- Fitted from the front, it clamps a fuse switch to an undrilled busbar. One for each of three phases, 60,000 a year.
- Datum: middle of a 30 mm wide bar, Y up; Z forward from the bar's front face.
- Bars: 60 mm centres, 12 to 30 mm wide, all with their upper edge at Y 15, and 5 or 10 mm thick. The part passes between two bars and drops behind the lower one.
- Clamp screw: M8 from the front at X 0, Y 19.5, tightened to 10 N·m, which pulls 6.25 kN.
- Heel: two M6 screws at X ±12, Y 28 reach forward to a copper strap at Z 3 and hold the part off it.
- Guide: plastic cheeks 40.6 mm apart, Y 17.5 to 34.5.
- Keep 8 mm of air to the next bar, whose edge is at Y 45.

The gap between two 30 mm bars is 30 mm, so the hook is 26.5 mm high and passes with 3.5 mm to spare. Dropped into place it spans Y 7 to 33.5. That laps 8 mm behind the bar and leaves 11.5 mm of air to the next one.

The clamp screw sits 8.5 mm from the middle of this lap and 8.5 mm from the heel screws. Bar and heel therefore share the 6.25 kN equally, 3.1 kN each. The weakest section is beside the M8 hole, 32 x 7 mm: 3,125 x 8.5 / 261 = 102 MPa, well within S235.

The 7 mm thickness also gives the M8 and M6 threads enough length in the hook itself, so nobody has to hold a nut behind the bars. At 40 mm wide it has 0.3 mm a side between the cheeks, which stop it turning with the screw.

A plain rectangle can be cropped from flat bar, then drilled, tapped and zinc-plated.

The part in FreeCAD (millimetres):

```python
"""Busbar hook."""

import FreeCAD as App
import Part
from FreeCAD import Vector

SIDES = (-1, 1)
BAR_T = 10
CLAMP_Y = 19.5
HOOK_T, HOOK_W, HOOK_Y = 7, 40, (7, 33.5)  # passes between two bars, then drops behind the lower one
HEELS = [(s * 12, 28) for s in SIDES]

# The clamp screw draws it against the bar. The heel screws are run home: on the hook for bars 10 thick, with their nuts under their heads for 5
bottom = -BAR_T - HOOK_T
hook = Part.makeBox(HOOK_W, HOOK_Y[1] - HOOK_Y[0], HOOK_T, Vector(-HOOK_W / 2, HOOK_Y[0], bottom))
for places, thread in (([(0, CLAMP_Y)], 8), (HEELS, 6)):
    for x, y in places:
        hook = hook.cut(Part.makeCylinder(thread / 2, HOOK_T + 2, Vector(x, y, bottom - 1)))

result = hook
Part.show(result)
```
